Closes the oil-filled end of a robot's shoulder reducer and carries its servo motor. The common axis is horizontal; datum is the reducer's end face.

- Reducer: bore 244, 27 deep; eight M10 threads on a 296 circle, the first at 22.5° from vertical; an O-ring in its face between 254 and 262 diameter.
- Motor: pilot 110, 5 long; flange 180 square with four M12 screws on a 215 circle at 45°; an O-ring in its face between 119 and 127 diameter.
- The motor's gear, 42 across, must pass through when the motor is fitted.
- Motor: about 30 kg, centre of mass some 150 mm off its flange; 80 Nm peak.
- Oil must be filled at the top and drained at the bottom with the motor in place.
- No leaks along screws.
- 400 a year.

Weight and torque are modest: 30 kg × 9.81 × 0.15 m is about 45 Nm. Sealing and alignment decide the shape. It is a sand casting in ductile iron with its faces and seats milled.

A spigot of 243.9 mm, 12 deep, centres it in the reducer, and a through bore of 110 centres the motor and lets the gear pass. The rim is 330 across and 14 thick, and its underside closes the reducer's O-ring groove. The middle rises to 23 over a 270 mm boss, so that with the spigot there are 35 mm of iron under the motor. Its M12 threads are 21 deep and end blind, and no oil can follow the screws.

Two M16 × 1.5 plug holes go right through at 105 mm radius, one at the top and one at the bottom. A 21 mm plug head there clears the motor's flange by 4.5 mm.

The model, in FreeCAD:

```python
"""Gear cover, drawn with its axis upright: z = 0 is the reducer's end face, and the motor sits on top. On the robot the axis is horizontal and x points down."""

import math
import FreeCAD as App
import Part
from FreeCAD import Vector

RUN = 0.1
LEAD = 1  # lead-in chamfer
POINT = 1 / math.tan(math.radians(59))  # slope of a drill's point
UP = Vector(0, 0, 1)
DOWN = Vector(0, 0, -1)
ORIGIN = Vector(0, 0, 0)


def polar(r, angle):
    return r * math.cos(math.radians(angle)), r * math.sin(math.radians(angle))


def ring_z(pcd, count, z, start=0):
    """A bolt circle about an upright axis."""
    return [Vector(*polar(pcd / 2, start + 360 * k / count), z) for k in range(count)]


def turn(profile):
    """Revolves a half section of (radius, height) about the z axis."""
    points = [Vector(r, 0, z) for r, z in profile]
    half = Part.Face(Part.makePolygon(points + points[:1]))
    return half.revolve(ORIGIN, UP, 360)


def drilled(spots, d, depth):
    return [Part.makeCylinder(d / 2, depth + 1, spot + UP, DOWN) for spot in spots]


def tapped(spots, d, reach, drill, depth):
    r = drill / 2
    cutter = turn([
        (0, 1),
        (d / 2, 1),
        (d / 2, -reach),
        (r, -reach),
        (r, -depth),
        (0, -depth - r * POINT),
    ])
    return [cutter.translated(spot) for spot in spots]


MOTOR_PILOT = 110
MOTOR_PCD = 215
MOTOR_BOLT, MOTOR_DRILL = 12, 10.2
PLUG = 16
BOLT_CLEAR = 11  # M10
COVER_SPIGOT = 244
COVER_D, COVER_RIM, COVER_BOSS, COVER_T, COVER_DEEP, COVER_PCD = 330, 14, 270, 23, 12, 296

COVER_BOLTS = drilled(ring_z(COVER_PCD, 8, COVER_RIM, 22.5), BOLT_CLEAR, COVER_RIM + 1)
COVER_MOTOR = tapped(ring_z(MOTOR_PCD, 4, COVER_T, 45), MOTOR_BOLT, 21, MOTOR_DRILL, 27)
COVER_OIL = drilled(ring_z(210, 2, COVER_T), PLUG, COVER_T + COVER_DEEP + 3)

spigot = (COVER_SPIGOT - RUN) / 2
bore = MOTOR_PILOT / 2

cover = turn([
    (bore, -COVER_DEEP),
    (spigot - LEAD, -COVER_DEEP),
    (spigot, -COVER_DEEP + LEAD),
    (spigot, 0),
    (COVER_D / 2, 0),
    (COVER_D / 2 - 0.6, COVER_RIM),
    (COVER_BOSS / 2, COVER_RIM),
    (COVER_BOSS / 2, COVER_T),
    (bore + LEAD, COVER_T),
    (bore, COVER_T - LEAD),
])
cover = cover.cut(COVER_BOLTS + COVER_MOTOR + COVER_OIL)

result = cover
Part.show(result)
```
